A disposable plate holds 96 separate nozzle wells while a head presses air seals onto them, one column of eight at a time.

- Outside to the SBS plate standard: 127.76 x 85.48 mm at the foot, corners R3.2. It stands on its rim in a 4 mm deep nest.
- Wells in 12 columns and 8 rows at 9 mm pitch, A1 centred 14.38 mm from the left and 11.24 mm from the rear edge.
- Each well drops in from above. Its collar, 7.4 mm across, rests on the top face at height 14.35. Below it the well hangs 13 mm, tapering, with small crush ribs 5.26 mm across at the top.
- Load: 70 N down, spread over any one column.
- The user must see which corner is A1.
- 200 a year go out with instruments; as a consumable it sells in far greater numbers.

As a consumable this justifies a mould. I choose polystyrene, which is stiff and shrinks little, so the 9 mm pitch holds. The outer walls and the top are 1.4 mm thick, with 1 degree of draft outside.

A flat 1.4 mm top would sag under the seals. Ribs 1 mm thick and 8 mm deep run between the columns, and a spine crosses them in the middle to share the load.

The outermost columns are the worst place, with a rib on one side only. That rib takes about 50 N over a 79 mm span: 490 N·mm, or some 25 MPa before the spine helps. Polystyrene breaks at around 40 MPa, so this needs a test. Inside corners in the cells are rounded R0.6.

The seats are plain 5.2 mm holes, which squeeze a well's ribs by 0.03 mm a side. Hanging 13 mm from a 14.35 mm top, the nozzles stay 1.35 mm above the foot. A 5 mm cut at one corner of the body marks A1.

The part in FreeCAD (millimetres):

```python
"""Source frame. The origin is the middle of the foot; x runs to the right, y to the rear and z up."""

import math

import FreeCAD as App
import Part
from FreeCAD import Vector

SBS, SBS_H, SBS_FLANGE, SBS_BODY, PITCH = (127.76, 85.48), 14.35, 2.41, (124, 82), 9
SBS_R = 3.2
COLUMNS, ROWS = [PITCH * (k - 5.5) for k in range(12)], [PITCH * (3.5 - k) for k in range(8)]
WELLS = [(x, y) for x in COLUMNS for y in ROWS]
WELL_SEAT = 5.2
FRAME_WALL = 1.4
FRAME_RIB, FRAME_R, FLANGE_R = (1, 8), 0.6, 0.4


def rod(d, start, end, x, y):
    return Part.makeCylinder(d / 2, end - start, Vector(x, y, start))


def outline(centres, r, z):
    """A rounded polygon, from the centres of its corners' arcs, counterclockwise."""
    normals = []
    for a, b in zip(centres, centres[1:] + centres[:1]):
        along = (b - a).normalize()
        normals.append(Vector(along.y, -along.x, 0))
    arcs = []
    for k, centre in enumerate(centres):
        before, after = normals[k - 1], normals[k]
        middle = (before + after).normalize()
        arcs.append([centre + n * r + Vector(0, 0, z) for n in (before, middle, after)])
    edges = []
    for arc, following in zip(arcs, arcs[1:] + arcs[:1]):
        edges.append(Part.Arc(*arc).toShape())
        edges.append(Part.LineSegment(arc[2], following[0]).toShape())
    return Part.Wire(edges)


def drafted(centres, r, height, taper=1):
    top_r = r - height * math.tan(math.radians(taper))
    return Part.makeLoft([outline(centres, r, 0), outline(centres, top_r, height)], True, True)


def plate_body(inset=0):
    """The outside of an SBS plate, or with inset the room under it; corner A1 is cut."""
    r = SBS_R - inset
    x, y = SBS[0] / 2 - inset - r, SBS[1] / 2 - inset - r
    flange = drafted([Vector(-x, -y), Vector(x, -y), Vector(x, y), Vector(-x, y)], r, SBS_FLANGE - inset)

    r = 2.6 - inset
    x, y = SBS_BODY[0] / 2 - inset - r, SBS_BODY[1] / 2 - inset - r
    leg = 5 - inset / 2 - r * (2 - math.sqrt(2))
    corners = [Vector(-x, -y), Vector(x, -y), Vector(x, y), Vector(-x + leg, y), Vector(-x, y - leg)]
    body = flange.fuse(drafted(corners, r, SBS_H - inset)).removeSplitter()

    step = SBS_FLANGE - inset
    body = body.makeFillet(FLANGE_R, [e for e in body.Edges if abs(e.CenterOfMass.z - step) < 0.01])
    if not inset:
        top = [e for e in body.Edges if e.CenterOfMass.z > SBS_H - 0.01]
        body = body.makeFillet(FRAME_R + FRAME_WALL, top)
    return body


def frame_rib(length):
    """A drafted rib along y, hanging from the ceiling."""
    ceiling = SBS_H - FRAME_WALL
    root = FRAME_RIB[0] / 2
    tip = root - FRAME_RIB[1] * math.tan(math.radians(0.75))
    points = [(-root, ceiling), (root, ceiling), (tip, ceiling - FRAME_RIB[1]), (-tip, ceiling - FRAME_RIB[1])]
    profile = Part.makePolygon([Vector(x, -length / 2, z) for x, z in points + points[:1]])
    return Part.Face(profile).extrude(Vector(0, length, 0))


def frame_room():
    """What the mould's core forms: the skirt's room, rounded cells between the spine and the columns' ribs, and the wells' seats."""
    ceiling = SBS_H - FRAME_WALL
    tips = ceiling - FRAME_RIB[1]
    body = plate_body(FRAME_WALL)
    upper = Part.makeBox(SBS[0], SBS[1], FRAME_RIB[1], Vector(-SBS[0] / 2, -SBS[1] / 2, tips))
    skirt = body.cut(upper)

    rib = frame_rib(SBS[1])
    ribs = [rib.translated(Vector(x + PITCH / 2, 0, 0)) for x in COLUMNS[:-1]]
    spine = frame_rib(SBS[0]).rotated(Vector(0, 0, 0), Vector(0, 0, 1), 90)

    cells = []
    for cell in body.common(upper).cut([spine] + ribs).Solids:
        edges = []
        for e in cell.Edges:
            c = e.CenterOfMass
            # the ceiling's outline, and the upright edges where a rib or the spine ends
            at_rib = abs(c.x) < COLUMNS[-1] or abs(c.y) < FRAME_RIB[0]
            if c.z > ceiling - 0.01 or (c.z > tips + 1 and at_rib):
                edges.append(e)
        cells.append(cell.makeFillet(FRAME_R, edges))

    seats = [rod(WELL_SEAT, ceiling, SBS_H, x, y) for x, y in WELLS]
    return skirt.multiFuse(cells + seats).removeSplitter()


result = plate_body().cut(frame_room())
Part.show(result)
```
